Needed: the rear plate of a small robot gripper, 150 a year. It joins the gripper's frame and bolts it to the wrist. In the plate's plane, y runs across and z up from the wrist's centreline.

- Wrist: a flat face 26 mm high, centred on z = 0, with M3 bolts at y = ±10, z = 4. The wrist's sides leave 53.3 mm of width.
- Floor plate: z = −18 to −15. Deck plate: z = 17 to 20. Each has two notches in its rear edge, 9.15 mm wide and 3 mm deep, at y = ±9.
- A servo shelf ends in a tab 5 mm wide and 3 mm thick (up to 3.15), centred at y = 17, z = 9.55.
- With the wrist stalled, the frame bends this joint with 0.69 N m.

Floor, deck and shelf all arrive edge-on, which suits a flat plate with fingers and a slot. It is laser cut from 3 mm acrylic, 45 mm wide and 38 mm high, and leaves about 4 mm to each side of the wrist.

Top and bottom edges each carry two fingers, 9 mm wide and 3 mm high, for the notches in deck and floor. The moment pulls on one of these plates with 0.69 / 0.035 = 20 N. The cemented front faces of two fingers measure 54 mm², so they see about 0.4 MPa.

The shelf's tab enters a slot of 5.15 × 3.25 mm, wide enough for the thickest sheet. Two 3.4 mm holes take the bolts. With the wrist pushed down, the plate pries on the wrist face's top edge, 9 mm above the bolts, and each bolt pulls with 0.69 / 0.009 / 2 = 38 N, which is little for M3.

The model, in CadQuery:

```python
"""Gripper back. x and y are the wrist's y and z."""

import cadquery as cq

T = 3  # cast acrylic sheet
SHEET_BAND = 0.15  # each sheet is gauged, and is cut only if it lies within this of T
PLAY = 0.15  # of a tab in its notch, along the edge
SLOT_W = T + SHEET_BAND + 0.1  # a closed slot takes the thickest sheet; the cement is a bodied one, which fills the gap of the thinnest
RELIEF = 0.5  # radius in the corners of notches and slots
M3_HOLE = 3.4
WASHER_T = 0.5
MICRO = dict(ear_t=2.5, up=6.8, collar_h=4, spline_h=3)
HORN_WEB = 1.2  # between the spline's end and the horn's face


def spline_top(servo):
    return servo["up"] + servo["collar_h"] + servo["spline_h"]


def horn_top(servo):
    return spline_top(servo) + HORN_WEB


GRIPPER_BOLTS = [(-10, 4), (10, 4)]  # y, z
GRIPPER_W = 45
FLOOR_Z, DECK_Z = -18, 17  # undersides
END_PLAY = 0.1  # of a crank or link, set by the lock nuts
GEAR_Z = DECK_Z + T + WASHER_T + END_PLAY / 2
BACK_FINGER = GRIPPER_W / 5
MICRO_Z = GEAR_Z - horn_top(MICRO)
SHELF_Z = MICRO_Z + MICRO["ear_t"]  # its underside
SHELF_TAB = 5
SHELF_TAB_Y = 17


def notches(places, width, depth=T):
    """Cutters of notches for tabs of that width. Each place (x, y) lies on an edge along x, and the notch goes in by depth.
    Away from the edges, it is a closed slot about its place, twice as wide as depth."""
    half = (width + PLAY) / 2
    side = half - RELIEF
    cutter = (
        cq.Workplane("XY")
        .moveTo(-half, 0)
        .lineTo(-half, -depth)
        .threePointArc((-side, -depth - RELIEF), (-side + RELIEF, -depth))
        .lineTo(side - RELIEF, -depth)
        .threePointArc((side, -depth - RELIEF), (half, -depth))
        .lineTo(half, 0)
        .mirrorX()
        .extrude(T)
        .val()
    )
    return cq.Workplane("XY").pushPoints(places).eachpoint(lambda loc: cutter.moved(loc))


def slots(places, width):
    return notches(places, width, depth=SLOT_W / 2)


def row(count, pitch):
    return [(k - (count - 1) / 2) * pitch for k in range(count)]


fingers = notches([(x, y) for x in row(3, 2 * BACK_FINGER) for y in (FLOOR_Z, DECK_Z + T)], BACK_FINGER - PLAY)
shelf_slot = slots([(SHELF_TAB_Y, SHELF_Z + T / 2)], SHELF_TAB)
back = (
    cq.Workplane("XY")
    .moveTo(0, (FLOOR_Z + DECK_Z + T) / 2)
    .rect(GRIPPER_W, DECK_Z + T - FLOOR_Z)
    .pushPoints(GRIPPER_BOLTS)
    .circle(M3_HOLE / 2)
    .extrude(T)
    .cut(fingers)
    .cut(shelf_slot)
)

result = back
```
